At the foot of a robot's vertical axis, this cap closes a channel-shaped housing 105 mm wide and 51 mm deep. Positions are from the housing's centre line and back face: the housing has M3 threads at ±32, depth 4, and ±49.3, depth 30. An M4 tension screw goes up through the cap from below at 19 mm right, depth 22.2, and draws the belt's idler down with 80 N. The slide's rubber buffer can hit the cap at 15 mm left, depth 42.5, with 250 N. A front cover 80 mm wide lies at depth 64 and is fixed by two M3 screws at ±15, 6 mm below the housing's end; a tool plate passes at depth 68. Glue drips around it. Quantity: 300 a year.

Three jobs meet in one plate: closing the end, anchoring the belt and stopping the slide. I mill it from 12 mm 6061-T6 flat bar. The stop load hardly matters. Across the side screws, 98.6 mm apart, it gives 250 x 34.3 x 64.3 / 98.6 = 5.6 N m, under 5 MPa in the plate.

The thickness comes from the screws. The tension screw's head sinks 6 mm, so it doesn't stand out below, and 6 mm stays under it. The front cover's M3 threads run into the edge at mid-thickness, with metal on both sides. The two rear screws are sunk as well; the other two pass straight through.

The outline follows the housing as far as depth 51. From there it narrows to 80 mm, the cover's width, and goes on to depth 64, where the cover lies on it. That keeps it 4 mm clear of the passing tool plate.

CAD program (build123d, mm):

```python
"""Z bottom cap.

x points up, y to the left as seen from the front, and z forward, so the code's UP looks forward and its LEFT looks down.
The origin lies on the face that meets the housing, on its centre line and 8 mm in front of its back face: depth is z + 8.
"""

from build123d import *

WEB_T = 8
BELT_W = 15
BELT_LOW = 6.7
BELT_MID = BELT_LOW + BELT_W / 2
Z_BELT_Y = -19
Z_HALF = 52.5
Z_WALL_TOP = 43
Z_LOW_CAP = 12
Z_COVER_HALF = 40
Z_COVER_UNDER = 56
Z_COVER_SCREW = 15
Z_CAP_SCREWS = [(-32, -4), (32, -4), (-49.3, 22), (49.3, 22)]
HOOD_LEDGE = (4, 8.1)  # only for the cap at the housing's top, where s is 1; no effect here
PITCH = {3: 0.5, 4: 0.7, 5: 0.8, 6: 1, 8: 1.25}
CLEAR = {3: 3.4, 4: 4.5, 5: 5.5, 8: 9}
COUNTERBORE = {3: 6.2, 4: 7.6, 5: 9.5}
UP = (0, 0, 1)
RIGHT = (1, 0, 0)
LEFT = (-1, 0, 0)
REAR = (0, 1, 0)
CUT = Mode.SUBTRACT
BELOW = (Align.CENTER, Align.CENTER, Align.MAX)


def span(size, middle=0):
    return middle - size / 2, middle + size / 2


def seat(point, way=UP):
    """The place of a screw or hole at point, whose head or mouth looks along way."""
    return Plane(origin=point, z_dir=way).location


def block(x, y, z, r=0, mode=Mode.ADD, along=Axis.Z):
    """A block between three pairs of coordinates, its edges along one axis rounded to r."""
    solid = Solid.make_box(*(abs(b - a) for a, b in (x, y, z)), Plane((min(x), min(y), min(z))))
    add(solid.fillet(r, solid.edges().filter_by(along)) if r else solid, mode=mode)


def holes(points, way, *steps):
    """Holes of (diameter, depth) steps, whose mouths look along way."""
    with Locations(*[seat(p, way) for p in points]):
        for d, depth in steps:
            Cylinder(d / 2, depth, align=BELOW, mode=CUT)


def tapped(points, way, d, depth, through=False):
    holes(points, way, (d, depth), *([] if through else [(d - PITCH[d], depth + 3 * PITCH[d])]))


def counterbored(points, way, d, depth, sink):
    holes(points, way, (CLEAR[d], depth), (COUNTERBORE[d], sink))


def outline(*points):
    """A face through corners (x, y) or (x, y, radius)."""
    with BuildSketch() as sketch:
        add(Face(Wire.make_polygon([p[:2] for p in points])))
        for x, y, r in (p for p in points if len(p) == 3):
            fillet(sketch.vertices().sort_by_distance((x, y, 0))[0], r)
    face = sketch.face()
    return face if face.normal_at().Z > 0 else -face


def both_sides(*points):
    """The corners of a right half, followed by their mirror images."""
    return [*points, *((-p[0], *p[1:]) for p in points[::-1])]


def prism(face, axis, ends, mode=Mode.ADD):
    """Extrudes a face between two ends of an axis; the face lies in (y, z), (x, z) or (x, y)."""
    plane, way = {"x": (Plane.YZ.offset(ends[0]), RIGHT), "y": (Plane.XZ.offset(-ends[0]), REAR), "z": (Plane.XY.offset(ends[0]), UP)}[axis]
    extrude(plane * face, ends[1] - ends[0], dir=way, mode=mode)


t = Z_LOW_CAP
s = -1

back = -WEB_T - HOOD_LEDGE[0] * (s > 0)
with BuildPart() as cap:
    prism(outline(*both_sides((Z_HALF, back, 1), (Z_HALF, Z_WALL_TOP, 1), (Z_COVER_HALF, Z_WALL_TOP, 3.5), (Z_COVER_HALF, Z_COVER_UNDER))), "x", sorted((0, s * t)))
    counterbored([(s * t, *p) for p in Z_CAP_SCREWS[:2]], (s, 0, 0), 3, t, t - 6)
    holes([(s * t, *p) for p in Z_CAP_SCREWS[2:]], (s, 0, 0), (CLEAR[3], t))
    tapped([(s * t / 2, y, Z_COVER_UNDER) for y in span(2 * Z_COVER_SCREW)], UP, 3, 7)
    if s < 0:  # anchors the belt's tension screw
        counterbored([(-t, Z_BELT_Y, BELT_MID)], LEFT, 4, t, 6)
    else:
        block((HOOD_LEDGE[1], t), span(2 * Z_HALF), (back, -WEB_T), mode=CUT)

result = cap.part
```
